Design the beam that carries the two wheel drives of a 500 kg robot base and rocks on a pin under its frame. Sixty are needed a year. Datum: the middle of the beam, on the pin's axis, which runs along the direction of travel.

- Pin 20 mm, in two flanged bronze bushes, 24 mm outside, 20 long, flanges 2 thick. The frame's cheeks are 115 mm apart.
- The wheel axles' line is 63 mm below the pin.
- Gearboxes: tops 45 mm above the axle line, four M8 threads each on 52 × 64 mm, centred 46 mm out.
- Bearing blocks: tops 46.5 mm above the axle line, from 138 to 194 mm out, four M8 threads each on 32 × 80 mm.
- Frame tubes 149 mm out, undersides 33.5 mm above the pin. An M8 stop or jack works under each.
- Wheels begin 201 mm out. Each pushes up with about 3.1 kN in a hard stop, at up to 282 mm from the middle, and sideways with up to 384 N at the floor, 165 mm below the pin.

Everything hangs from one flat underside, so the beam is a plain bar, 388 × 110 × 36 mm, milled from 6061-T6. Its 110 mm width and the two bush flanges leave 1 mm between the cheeks.

The bending moment is greatest at the pin: 3.1 kN × 282 mm + 384 N × 165 mm = 940 N m. The 24 mm bore takes the middle out of the section there, where it counts least, and the stress stays near 56 MPa. The bore goes right through in one set-up, so both bushes line up.

The underside is cut 1.5 mm deeper over the last 56 mm at each end. This matches the taller bearing blocks and gives each a shoulder at 138 mm. Sixteen M8 screws drop in from above, their heads sunk 9 mm. Two M8 threads in the top, 149 mm out, take either buffers or jacks, so one part serves a rocking axle and a fixed one.

The part in CadQuery (millimetres):

```python
"""Axle beam."""

import cadquery as cq

RAIL_X = 149
BLOCK_IN = 138
BLOCK_OUT = 194
BLOCK_SEAT = 1.5
BLOCK_SCREWS, GEARBOX_SCREWS = (32, 80), (52, 64)
GEARBOX_IN = 6
GEARBOX_OUT = 86
BEAM_W, BEAM_T, BEAM_CBORE = 110, 36, 9
BUSH = (24, 20, 30, 2)
CLEAR = {3: 3.4, 4: 4.5, 5: 5.5, 6: 6.6, 8: 9, 10: 11}
PITCH = {3: 0.5, 4: 0.7, 5: 0.8, 6: 1, 8: 1.25, 10: 1.5}
TAP_DRILL = {3: 2.5, 4: 3.3, 5: 4.2, 6: 5, 8: 6.8, 10: 8.5}
COUNTERBORE = {3: 6.5, 4: 8, 5: 9.5, 6: 11, 8: 14.5}
CORNERS = ((-1, -1), (1, -1), (-1, 1), (1, 1))  # rear left, rear right, front left, front right


def grid(dx, dy):
    return [(x * dx / 2, y * dy / 2) for x, y in CORNERS]


BEAM_HOLES = [
    (h * x + px, py)
    for h in (-1, 1)
    for x, g in (((GEARBOX_IN + GEARBOX_OUT) / 2, GEARBOX_SCREWS), ((BLOCK_IN + BLOCK_OUT) / 2, BLOCK_SCREWS))
    for px, py in grid(*g)
]


def tapped(m, depth):
    core, floor = TAP_DRILL[m] / 2, -depth - 2.5 * PITCH[m]
    return (
        cq.Workplane("XZ")
        .polyline([(0, 0.5), (m / 2, 0.5), (m / 2, -depth), (core, -depth), (core, floor), (0, floor - 0.6 * core)])
        .close()
        .revolve(360, (0, 0, 0), (0, 1, 0))
    )


def make_axle_beam():
    seats = (
        cq.Workplane("XY", origin=(0, 0, -BEAM_T / 2))
        .pushPoints([(-BLOCK_OUT, 0), (BLOCK_OUT, 0)])
        .box(2 * (BLOCK_OUT - BLOCK_IN), BEAM_W, 2 * BLOCK_SEAT)
    )
    beam = (
        cq.Workplane("XY")
        .box(2 * BLOCK_OUT, BEAM_W, BEAM_T)
        .cut(seats)
        .faces("<Y")
        .workplane(origin=(0, 0, 0))
        .hole(BUSH[0])
        .edges("%CIRCLE")
        .chamfer(0.5)
    )
    beam = (
        beam.faces(">Z")
        .workplane(origin=(0, 0, 0))
        .pushPoints(BEAM_HOLES)
        .cboreHole(CLEAR[8], COUNTERBORE[8], BEAM_CBORE)
    )
    for x in (-RAIL_X, RAIL_X):
        beam = beam.cut(tapped(8, 16).translate((x, 0, BEAM_T / 2)))
    return beam


result = make_axle_beam()
```
